Closes the lower end of an upright oil tank, 0.9 l, unpressurised.

- Datum: centre of the underside; x right, y back, z up, mm.
- Tank tube: 127 outside, 123 bore, standing on the base and sealed by a 118 x 3 O-ring inside the bore.
- An M8 tie rod on the axis clamps lid, tube and base together.
- Suction at (0, -48): an elbow screws in from below, a strainer from above, both G1/4, with threads 11 and 8 long.
- Drain at (0, 30): M14 x 1.5 plug from below.
- The base rests on a 4.76 thick steel shelf with openings for elbow and plug, and 6.6 holes at (±40, 25) for M6 bolts from below.
- No oil may escape past the rod or the bolts.
- 1,500 a year.

Elbow and strainer share one G1/4 hole and need 11 + 8 = 19 mm of thread, so the base is 20 mm thick there. I split that into an 8 mm flange, which the tube stands on, and a 12 mm spigot inside the tube.

The spigot is 122.6 mm in diameter, a loose fit in the bore. Its groove has a 118.2 mm floor, which leaves the O-ring 2.4 mm and squeezes the 3 mm cord by a fifth. The flange is 126 mm, just inside the tube's outline.

To keep the oil in, the tie rod's thread is blind from above and the two M6 threads are blind from below. About 2 and 3.5 mm of metal remain beyond them. The suction and drain holes go right through, since their fittings seal them.

The piece is round, lightly loaded and full of threads, so it is turned from 6061-T6, which cuts fast and doesn't rust.

The part in build123d (millimetres):

```python
"""Tank base."""

import math
from collections import namedtuple
from build123d import *

UP = (Align.CENTER, Align.CENTER, Align.MIN)
PZ = (0, 0, 1)
NZ = (0, 0, -1)
SIDES = (-1, 1)
Groove = namedtuple("Groove", "root width corner", defaults=[0])
LINK_Y = -51
LEVER_ARM = 27
PUMP_Y = LINK_Y + LEVER_ARM
TANK_SIDE = -24
PLUG_THREAD = 14
G14 = 13.16
SUCTION_Y = PUMP_Y + TANK_SIDE
TANK_D = 127
TANK_WALL = 2
DRAIN_Y = 30
TANK_FOOT = 8
TANK_SPIGOT = 12
TANK_GROOVE = Groove(118.2, 4.15)  # O-ring 118 x 3
TANK_SCREWS = [(s * 40, 25) for s in SIDES]
TANK_SCREW_IN = 13
TIE_ROD_IN = 13.5


def outline(corners, mode=Mode.ADD):
    """A polygon in the open sketch, whichever way round its corners are listed."""
    area = sum(a[0] * b[1] - b[0] * a[1] for a, b in zip(corners, [*corners[1:], corners[0]]))
    Polygon(*(corners if area > 0 else corners[::-1]), align=None, mode=mode)


def corners_at(sketch, places):
    return [v for v in sketch.vertices() if any(math.dist((v.X, v.Y), p) < 0.01 for p in places)]


def turned(steps):
    """The half section of a piece turned about z, from (diameter, z) corners; a third number is that corner's radius."""
    with BuildSketch(Plane.XZ, mode=Mode.PRIVATE) as section:
        outline([(d / 2, z) for d, z, *r in steps])
        for d, z, r in (corner for corner in steps if len(corner) == 3):
            fillet(corners_at(section, [(d / 2, z)]), r)
    return section.sketch


def cut_groove(groove, d, z, align=Align.MIN):
    """A square groove in that diameter of the open part; z is its lower flank, or what align says."""
    with BuildSketch(Plane.XZ, mode=Mode.PRIVATE) as section:
        with Locations((groove.root / 2, z)):
            Rectangle(abs(d - groove.root) / 2, groove.width, align=(Align.MIN if d > groove.root else Align.MAX, align))
        if groove.corner:
            fillet(section.vertices().group_by(Axis.X)[0 if d > groove.root else -1], groove.corner)
    revolve(section.sketch, Axis.Z, mode=Mode.SUBTRACT)


def drill(at, along, d, depth, point=True):
    """A drilled hole in the open part; without its point it is flat-bottomed."""
    with Locations(Plane(at, z_dir=along)):
        Cylinder(d / 2, depth, align=UP, mode=Mode.SUBTRACT)
        if point:
            with Locations((0, 0, depth)):
                Cone(d / 2, 0, 0.3 * d, align=UP, mode=Mode.SUBTRACT)


def tap(at, along, d, pitch, depth):
    """A blind tapped hole in the open part."""
    drill(at, along, round(d - pitch, 1), depth + 2 * pitch)
    drill(at, along, d, depth, point=False)


def tank_end(flange):
    """The tank's base or lid without its holes, measured from its outer face."""
    spigot, top = TANK_D - 2 * TANK_WALL - 0.4, flange + TANK_SPIGOT
    with BuildPart(mode=Mode.PRIVATE) as end:
        revolve(turned([(0, 0), (TANK_D - 2, 0), (TANK_D - 1, 0.5), (TANK_D - 1, flange), (spigot, flange), (spigot, top - 1), (spigot - 1, top), (0, top)]), Axis.Z)
        cut_groove(TANK_GROOVE, spigot, flange + TANK_SPIGOT / 2, Align.CENTER)
    return end.part


with BuildPart() as base:
    add(tank_end(TANK_FOOT))
    drill((0, SUCTION_Y, 0), PZ, G14, TANK_FOOT + TANK_SPIGOT)  # G1/4: elbow below, strainer above
    drill((0, DRAIN_Y, 0), PZ, PLUG_THREAD, TANK_FOOT + TANK_SPIGOT)  # M14 x 1.5, the drain
    tap((0, 0, TANK_FOOT + TANK_SPIGOT), NZ, 8, 1.25, TIE_ROD_IN)
    for x, y in TANK_SCREWS:
        tap((x, y, 0), PZ, 6, 1, TANK_SCREW_IN)

result = base.part
```
